In a battery pack, each of three breaker poles feeds two output sockets, and a conductor must join the three M5 terminals of one pole. They lie in one plane and in one line, at 0, 59.5 and 101.5 mm; the sockets' terminal faces are 14 mm across. The next pole's conductor runs parallel at 19 mm centres, with 108 V between neighbours. The current reaches 65 A for minutes at a time, in rooms of up to 40 °C, and the joints must stay tight for years; 12,000 conductors are needed a year.

A straight flat bar does the job, since all three terminals share a plane. I take copper, 14 × 2.5 mm. The width covers the terminal faces and leaves 19 − 14 = 5 mm of air to the next bar.

The weakest section is at a hole: 65 / ((14 − 5.5) × 2.5) = 3.1 A/mm², which is modest for a bare bar. Over the 101.5 mm to the farther socket it loses about 0.2 W.

The holes are 5.5 mm, so the M5 screws have some play for the terminals' tolerances. The bar runs 8 mm past the centres of the end holes, which keeps them clear of the edge when they are punched.

At 12,000 a year a compound die makes outline and holes in one stroke. Tumbling takes off the burr, and tin keeps the contact faces from oxidising. The 3 mm corners suit the die.

CAD program (OpenSCAD, mm):

```openscad
/*
Busbar. Joins one pole of the breaker to both ports, the output sockets.

The origin is in the middle of the bar; the breaker's terminal, at 0 mm in the brief, is at y = -50.75.
PORT_ZS, BREAKER_Z, LOAD_Z and BAR_Z are heights from the middle of the case.
*/

$fn = 96;

PORT_ZS = [-142, -184];
BREAKER_Z = -58;
TERMINAL_PITCH = 49;
LOAD_Z = BREAKER_Z - TERMINAL_PITCH / 2;
BAR = [14, LOAD_Z - PORT_ZS[1] + 16, 2.5];
BAR_FILLET = 3;
BAR_HOLE = 5.5;
BAR_Z = (LOAD_Z + PORT_ZS[1]) / 2;
BAR_HOLES = [for (z = concat([LOAD_Z], PORT_ZS)) BAR_Z - z];

module bar() {
    linear_extrude(BAR[2])
        difference() {
            offset(r = BAR_FILLET)
                square([BAR[0] - 2 * BAR_FILLET, BAR[1] - 2 * BAR_FILLET], center = true);
            for (y = BAR_HOLES)
                translate([0, y])
                    circle(d = BAR_HOLE);
        }
}

bar();
```
